At the bottom of a vertical shaft in a cat toy, a small bevel pinion drives the wheel axle and also keeps the swivelling turret from dropping off. Measure upward from the point where shaft and axle cross. The shaft is plain 1.5 mm steel and ends at 2.7 mm. The turret's sleeve, 3.6 mm outside and 1.6 mm in the bore, has its lower face at 4.83 mm and needs about 0.12 mm of play. The mating acetal wheel has 12 teeth, module 0.5, 20 degrees, shift -0.2, lying 1.7 to 3.3 mm from the crossing; its 3.2 mm hub passes through the crossing. The tyres' inner faces stand 4.5 mm either side. The ratio is 1.2:1. Expect 640 rpm, 3.8 mN m when jammed, and the 3 g turret hanging on it when a cat lifts the toy. We build 200,000 toys a year.

Twelve teeth at 1.2:1 need ten here, with a +0.2 shift to match the wheel's -0.2. I mould the pinion in PA6, which is tough enough to be pressed onto the plain shaft with 0.05 mm of interference and runs well against acetal. Taking 500 MPa for the nylon after creep, the bore still presses on the shaft with about 9 MPa over 1.4 mm of length; at a friction of 0.2 that holds about 9 mN m, against 3.8 when jammed.

The teeth run from 1.9 to 3.6 mm above the crossing and are 6 mm across. They clear the other wheel's hub by 0.3 mm.

Above them a 3.4 mm hub rises to 4.7 mm. It is wider than the sleeve's 1.6 mm bore, so it holds the turret up and leaves the 0.12 mm of play.

The bore is blind, 1.45 mm wide and 2 mm deep. The shaft bottoms in it at 2.7 mm, which sets the height without a gauge. It also saves the small end of the teeth: a through bore would leave only 0.4 mm under the roots there, while at the end of the blind bore there is 0.9 mm.

The part in CadQuery (millimetres):

```python
"""Drive pinion. Its origin is the point where shaft and axle cross; AXLE_Z, SHAFT_Z and DRIVE_HUB_Z are heights above the floor."""

import math
import cadquery as cq

ROOT_R = 0.3
BEVEL_MODULE = 0.5
PRESSURE_ANGLE = 20
BEVEL_SHIFT = 0.2
ADDENDUM, LONGEST_TIP, ROOT_GAP, BACKLASH = 1.1, 1.3, 0.25, 0.2  # in modules
DRIVE_TEETH = 10
AXLE_CROWN_TEETH = 12
PINION_FACES = (1.9, 3.6)
SHAFT_D = 1.5
PRESS = 0.05
WHEEL_D = 12
AXLE_Z = WHEEL_D / 2
SHAFT_Z = 8.7
DRIVE_HUB_D, DRIVE_HUB_Z = 3.4, 10.7  # the pinion's top, which keeps the turret on the shaft


def half_tooth(teeth, module, shift, radius):
    """Half the angle that an involute tooth spans at that radius."""
    pitch_r, angle = module * teeth / 2, math.radians(PRESSURE_ANGLE)
    involute = lambda a: math.tan(a) - a
    thickness = module * (math.pi / 2 + 2 * shift * math.tan(angle) - BACKLASH / 2)
    return thickness / 2 / pitch_r + involute(angle) - involute(math.acos(min(1, pitch_r * math.cos(angle) / radius)))


def root_and_tip(teeth, module, shift):
    return module * (teeth / 2 - min(ADDENDUM - shift, LONGEST_TIP) - ROOT_GAP), module * (teeth / 2 + min(ADDENDUM + shift, LONGEST_TIP))


def tooth_ring(teeth, flank, z):
    """Teeth at height z, one of them on +x, from their flank: (radius, half angle) from root to tip."""
    (root, foot), tip, step, edges = flank[0], flank[-1][0], 2 * math.pi / teeth, []
    at = lambda r, a: cq.Vector(r * math.cos(a), r * math.sin(a), z)
    for turn in (k * step for k in range(teeth)):
        up, down = ([at(r, turn + side * half) for r, half in flank] for side in (-1, 1))
        edges += [
            cq.Edge.makeSpline(up),
            cq.Edge.makeThreePointArc(up[-1], at(tip, turn), down[-1]),
            cq.Edge.makeSpline(down[::-1]),
            cq.Edge.makeThreePointArc(down[0], at(root, turn + step / 2), at(root, turn + step - foot)),
        ]
    return cq.Wire.assembleEdges(edges)


def involute_flank(teeth, module, shift):
    root, tip = root_and_tip(teeth, module, shift)
    return [(r, half_tooth(teeth, module, shift, r)) for r in (root + (tip - root) * k / 5 for k in range(6))]


def bevel_radius(teeth, mate, shift):
    cone = math.atan2(teeth, mate)
    return root_and_tip(teeth / math.cos(cone), BEVEL_MODULE, shift)[1] * math.cos(cone)


def bevel_gear(teeth, mate, shift, faces):
    """Straight bevel teeth between two faces, with their apex at the origin. On the back cone they are those of a spur gear."""
    cone = math.atan2(teeth, mate)
    back_apex = BEVEL_MODULE * math.hypot(teeth, mate) / 2 / math.cos(cone)
    rays = [(r * math.cos(cone) / (back_apex - r * math.sin(cone)), half / math.cos(cone)) for r, half in involute_flank(teeth / math.cos(cone), BEVEL_MODULE, shift)]
    rings = [tooth_ring(teeth, [(z * slope, half) for slope, half in rays], z) for z in faces]
    blank = cq.Workplane("XY").circle(bevel_radius(teeth, mate, shift)).extrude(2 * faces[1])
    return cq.Workplane(obj=cq.Solid.makeLoft(rings, True)).intersect(blank)


top = DRIVE_HUB_Z - AXLE_Z
hub = cq.Workplane("XY", origin=(0, 0, PINION_FACES[1])).circle(DRIVE_HUB_D / 2).extrude(top - PINION_FACES[1])

result = (
    bevel_gear(DRIVE_TEETH, AXLE_CROWN_TEETH, BEVEL_SHIFT, PINION_FACES)
    .union(hub)
    # the root of the hub
    .edges(cq.selectors.NearestToPointSelector((0, 0, PINION_FACES[1])))
    .fillet(ROOT_R)
    # the shaft's blind bore and its lead-in
    .faces(">Z")
    .workplane(origin=(0, 0, top))
    .hole(SHAFT_D - PRESS, DRIVE_HUB_Z - SHAFT_Z)
    .faces(">Z")
    .edges(cq.selectors.RadiusNthSelector(0))
    .chamfer(0.3 - PRESS / 2)
)
```
